Thumb pad for the latch lever on a drone's arm; four per aircraft, 3,200 a year.

Take the lever's pivot as origin, x out along the arm and y away from it. The lever's outer face is flat at y = 3.8, 18.6 mm high, and runs back from the pivot to about x = -18. It has two 1.8 mm pilot holes for 2.2 mm tapping screws, at x = -6.5 and -12.5 on its mid-height.

A thumb works the lever with about 8 N, sometimes in a wet glove. The pad must also stop the lever once it has opened 67 degrees, turning its outer side toward the arm. What it can stop on is the edge of the latch link's back, which stays at x = 3.9 and runs from y = 3.6 to 6.2.

The stop fixes the front edge. With the pad 2 mm thick its outer face is at y = 5.8, and its front edge there, after draft, is at x = -3.8. Turned 67 degrees, that edge comes to x = 5.8 sin 67° - 3.8 cos 67° = 3.9 mm, where it meets the link.

From there the pad runs back to x = -17.5, so both screws pass through it, in 2.4 mm holes. It is 13.6 mm high at most and stays within the lever's face. One side is cut away at a slant toward the tail, and the corners are rounded for the thumb.

It is a flat moulding in glass-filled nylon, which stands the wet and the knocks on its front edge. The sides lean by 5 degrees, so it drops out of a plain two-part mould.

The part in CadQuery (millimetres):

```python
"""Lever pad. The thumb pad on the latch lever.

x is the brief's. z = 0 lies on the lever's outer face, at the brief's y = 3.8, and z runs outward; y runs down the lever's height from its middle.
"""

import cadquery as cq

PAD_SCREWS = (-6.5, -12.5)
PAD_T = 2

outline = (
    cq.Sketch()
    .polygon([(-3.6, -5), (-3.6, 6.5), (-17.5, 6.5), (-17.5, 2), (-12, -7.5), (-3.6, -5)])
    .vertices("<Y or (<X and (not >Y))")
    .fillet(2)
    .reset()
    .vertices(">X or >Y")
    .fillet(1.5)
    .reset()
)

pad = (
    cq.Workplane("XY")
    .placeSketch(outline)
    .extrude(PAD_T, taper=5)
    .pushPoints([(x, 0) for x in PAD_SCREWS])
    .circle(2.4 / 2)
    .cutBlind(PAD_T)
)

result = pad
```
